This is the floor of a classroom rover of 360 g, or 410 g with the 50 g load on its fork. Datum: the point under the middle of the wheel axle, x right, y forward, mm. The plate's underside is 9 above the ground.

- **Side plates:** inner faces at x ±30.5, 3 thick. Mortises 8.2 x 3.2 at y 4, 22 and 58; M3 x 12 screws enter at y 73.
- **Battery:** soft lithium polymer pack, 71 g, 29.4 wide, y -17 to 39, under a 12 wide strap at y 22.
- **Caster:** 12.6 boss at (0, 83), M2 screws at x ±9.5. It carries at most 4 N.
- **Servo plate:** 3 thick, centred on x 1. Feet 4 long at y 49 and 63; M3 from below at y 55.5.
- **Sensor plate:** M3 from below at (0, 107.7). Its two keepers, 3 thick, have 4 long feet at (±7, 102.6).
- **Leads:** tied down at (-11.5, 60), 11 wide.
- **Driver access from below:** (±10.25, 17.85), to screws above the battery.

At this plate's height and within x ±20, the fork stays ahead of y 119. 3,000 a year.

Everything here is located in plan and nothing needs height, so a flat 3 mm acrylic plate, laser cut, does the job. The 4 N at the caster is small for it.

The plate is 61 wide and fills the space between the sides. Three 8 mm tabs on each edge carry the load into the mortises. One M3 screw a side pulls the joint together through a nut in a cross slot. The slot is 5.7 wide for a 5.5 nut, because a forced nut would crack acrylic.

The rear edge stops at y -3 and lets the battery overhang by 14. In front, only a 24 wide tongue runs on to y 112, enough for the sensor plate and its keepers and 7 short of the fork.

The strap slots start at the battery's sides, so the strap pulls straight down. That leaves 1.95 of plate between them and the 5 mm driver holes.

Under the plate the strap runs from y 16 to 28, across the driver holes at y 15.35 to 20.35. It leaves only 0.65 of each open, so no driver goes in until the strap is undone. The pack must then come out first, and the rover's instructions must say so: a driver pushed up against it could pierce a lithium cell and set it alight. A cover fixed to this plate would shut the driver out for good, so the guard must leave with the pack.

The pack's designer is therefore asked for a 0.4 glass-epoxy sheet, 29 x 56, stuck to the underside of every pack, spares too. It covers both holes for as long as the pack is in. At a shear strength of 130 MPa, a 0.8 driver tip needs 0.8π x 0.4 x 130 = 131 N to punch through it, more than a hand puts on so small a driver. With 0.1 of adhesive it lifts the pack by 0.5. The motor wires pass 0.6 above the pack, so 0.1 stays.

The part in build123d (millimetres):

```python
"""Bottom plate. x and y as in the brief; z = 0 is the plate's underside, 9 above the ground."""

from build123d import *

T = 3                       # of every plate
PLAY = 0.2                  # of a tab in its mortise
LEAD_IN, RELIEF = 0.5, 0.3  # chamfer of a tab; radius of a mortise's corner reliefs
TAB = 8
M3_HOLE, M2_HOLE = 3.2, 2.2
NUT_SEAT, NUT_SLOT, SCREW_SLOT = 6, (5.7, 2.6), 9.6  # cross slot for an ISO 4032 M3 nut on an M3 x 12 screw
INNER = 30.5                # inner faces of the side plates
BASE_TABS, BASE_SCREW = (4, 22, 58), 73
BASE_REAR, BASE_FRONT, TONGUE_W, TONGUE_FRONT = -3, 92, 24, 112
CASTER_Y = 83
CUP_D = 12.6
CUP_HOLES = 19
BATTERY_W = 29.4
STRAP_Y, STRAP_W, STRAP_T = 22, 12, 1
TIE_X = -11.5
TIE_Y = 60
TIE_SPAN = 11
TIE_W = 2.5
DRIVER_HOLE = 5             # under the front board screws; take the pack out first (a hard sheet is asked for on its underside, to cover these holes)
UPPER_PIVOT = Vector(55.5, 47)
SERVO_X = 21
SERVO_EAR_H = 16
SERVO_EAR_T = 2.5
SERVO_EAR_X = SERVO_X - SERVO_EAR_H
SERVO_PLATE_X = SERVO_EAR_X - SERVO_EAR_T - T
SERVO_PLATE_TABS, SMALL_TAB = (49, 63), 4
SENSOR_Y = 102.6
SENSOR_PLATE_Y = 106.2
KEEPERS = (7, -7)
STACK_Y = -41.4
MKR_HOLES = [(x, y) for x in (10.25, -10.25) for y in (2.25, 59.25)]
CUT = Mode.SUBTRACT


def outline(corners):
    """A face through corners (x, y) or (x, y, radius)."""
    with BuildSketch() as face:
        with BuildLine():
            Polyline(*[c[:2] for c in corners], close=True)
        make_face()
        for x, y, radius in (c for c in corners if len(c) == 3):
            fillet(face.vertices().sort_by_distance((x, y, 0))[0], radius)
    return face.sketch if face.face().normal_at().Z > 0 else mirror(face.sketch, Plane.XY, mode=Mode.PRIVATE)


def both_sides(half):
    """The corners of a right half, followed by those of its mirror image."""
    return half + [(-c[0], *c[1:]) for c in reversed(half)]


def tab(length=TAB):
    """A tab that stands out of an edge toward +x."""
    h = length / 2
    return outline([(0, -h), (T - LEAD_IN, -h), (T, LEAD_IN - h), (T, h - LEAD_IN), (T - LEAD_IN, h), (0, h)])


def mortise(length=TAB, width=T):
    with BuildSketch() as hole:
        Rectangle(length + PLAY, width + PLAY)
        with GridLocations(length + PLAY - RELIEF, width + PLAY - RELIEF, 2, 2):
            Circle(RELIEF)
    return hole.sketch


def nut_slot():
    """The cross slot for a screw that enters an edge from +x. The nut slips in freely, and the slot keeps it from turning."""
    with BuildSketch() as slot:
        Rectangle(SCREW_SLOT, M3_HOLE, align=(Align.MAX, Align.CENTER))
        with Locations((-NUT_SEAT, 0)):
            Rectangle(NUT_SLOT[1], NUT_SLOT[0], align=(Align.MAX, Align.CENTER))
    return slot.sketch


def on_edges(places):
    """Places on the right and left edges of a plate between the sides, with +x pointing out."""
    return [Location((s * INNER, p), 90 - 90 * s) for s in (1, -1) for p in places]


with BuildPart() as plate:
    with BuildSketch():
        add(outline(both_sides([(INNER, BASE_REAR), (INNER, BASE_FRONT, 2), (TONGUE_W / 2, BASE_FRONT, 4), (TONGUE_W / 2, TONGUE_FRONT, 2)])))
        with Locations(*on_edges(BASE_TABS)):
            add(tab())
        with Locations(*on_edges([BASE_SCREW])):
            add(nut_slot(), mode=CUT)
        with Locations(*[(s * (BATTERY_W + T) / 2, STRAP_Y) for s in (1, -1)]):
            RectangleRounded(T, STRAP_W + 2, 1, mode=CUT)
        with Locations(*[(TIE_X + s * (TIE_SPAN + STRAP_T) / 2, TIE_Y) for s in (1, -1)]):
            RectangleRounded(T, TIE_W + 1, 1, mode=CUT)
        with Locations(*[(x, y + STACK_Y) for x, y in MKR_HOLES if y + STACK_Y > BASE_REAR]):
            Circle(DRIVER_HOLE / 2, mode=CUT)
        with Locations((0, CASTER_Y)):
            Circle((CUP_D + PLAY) / 2, mode=CUT)
            with GridLocations(CUP_HOLES, 0, 2, 1):
                Circle(M2_HOLE / 2, mode=CUT)
        with Locations(*[(SERVO_PLATE_X + T / 2, y) for y in SERVO_PLATE_TABS]):
            add(mortise(T, SMALL_TAB), mode=CUT)
        with Locations(*[(x, SENSOR_Y) for x in KEEPERS]):
            add(mortise(T, SMALL_TAB), mode=CUT)
        with Locations((SERVO_PLATE_X + T / 2, UPPER_PIVOT.X), (0, SENSOR_PLATE_Y + T / 2)):
            Circle(M3_HOLE / 2, mode=CUT)
    extrude(amount=T)

result = plate.part
```
